Foil-wrapped samples, up to 8 mm across and 16 mm high, must be carried in 36 stations round a fixed tray until each falls through an 11 mm hole, 66 mm from the axis along +y. The rotating part lifts off by hand from a hub 30 mm across, whose top is 3 mm above the rotor's underside and bears an 11.96 mm spigot, 8.5 mm long, and a 3 mm driving dowel at 10.5 mm radius on +x, standing 2 mm proud. It turns 0.5 mm above the tray's floor in a recess 151 mm across and 3 mm deep, and carries a magnet of 6 x 3 mm underneath at (-26, 24) mm from the axis, a dial of 113 x 0.91 mm on top, and round its rim a ring of 3 mm cord for a later cover. The samples weigh 140 g at most; 150 rotors a year.

Thirty-six stations at 66 mm radius stand 11.5 mm apart. Pockets of 10 mm give an 8 mm sample 1 mm all round and leave webs of 1.5 mm, which is enough in aluminium. The pockets go right through, so the tray's floor carries the samples. Their upper edges are lightly countersunk, which narrows the webs to 0.9 mm there.

The disc is turned from both sides, because the hub recess is below and the dial's recess above; the pockets are then drilled. The disc is 150 mm across, with 0.5 mm to the tray all round, and 12.7 mm thick, so the tallest samples stand slightly proud and can be picked out.

The 12 mm bore finds the spigot before the 3.1 mm hole meets the dowel. The rim's groove is 2 mm deep and lets the cord stand out by 1 mm.

CAD program (OpenSCAD, mm):

```openscad
// Carousel disc.

$fn = 96;

eps = 0.01;

FOIL = 0.91;
HEAD_Z = 420;
HEAD_T = 8;
HEAD_TOP = HEAD_Z + HEAD_T;
BRIDGE_H = 17;
POCKETS = 36;
POCKET_D = 10;
POCKET_R = 66;
TRAY_Z = HEAD_TOP + BRIDGE_H;
TRAY_FLOOR = 11;
DISC_D = 150;
DISC_H = 12.7;
DISC_LIFT = 0.5;
DISC_RING_Z = 9.2;
DISC_CORD = 3;
DISC_Z = TRAY_Z + TRAY_FLOOR + DISC_LIFT;
DIAL_D = 113;
DIAL_T = FOIL;
HUB_D = 30;
HUB_Z = [11.5, 14.5];
HUB_SPIGOT = 12;
DOWEL_R = 10.5;
HOME_AT = [-26, 24];

r = DISC_D / 2;
root = DISC_D / 2 - 2;
dial = DIAL_D / 2 + 0.3;
hub = HUB_D / 2 + 0.5;
bore = HUB_SPIGOT / 2;
seat = TRAY_Z + HUB_Z[1] - DISC_Z;
low = DISC_RING_Z - DISC_CORD / 2;
high = DISC_RING_Z + DISC_CORD / 2;
pocket_chamfer = 0.3;

// A body of revolution about z, from [radius, z] corners.
module spun(profile) {
    rotate_extrude() polygon(profile);
}

// A through hole with a 45 degree chamfer at the top of the disc.
module pocket() {
    spun([
        [0, -eps],
        [POCKET_D / 2, -eps],
        [POCKET_D / 2, DISC_H - pocket_chamfer],
        [POCKET_D / 2 + pocket_chamfer + eps, DISC_H + eps],
        [0, DISC_H + eps]
    ]);
}

difference() {
    spun([
        [hub, 0], [r - 0.5, 0], [r, 0.5],
        [r, low], [root, low], [root, high], [r, high],
        [r, DISC_H - 0.5], [r - 0.5, DISC_H],
        [dial, DISC_H], [dial, DISC_H - DIAL_T], [bore, DISC_H - DIAL_T],
        [bore, seat + 0.5], [bore + 0.5, seat], [hub, seat]
    ], $fn = 360);

    for (i = [0 : POCKETS - 1])
        rotate([0, 0, i * 360 / POCKETS])
            translate([POCKET_R, 0, 0])
                pocket();

    translate([DOWEL_R, 0, 0])
        cylinder(d = 3.1, h = DISC_H);

    translate([HOME_AT[0], HOME_AT[1], -eps])
        cylinder(d = 6.1, h = 3.2 + eps);
}
```
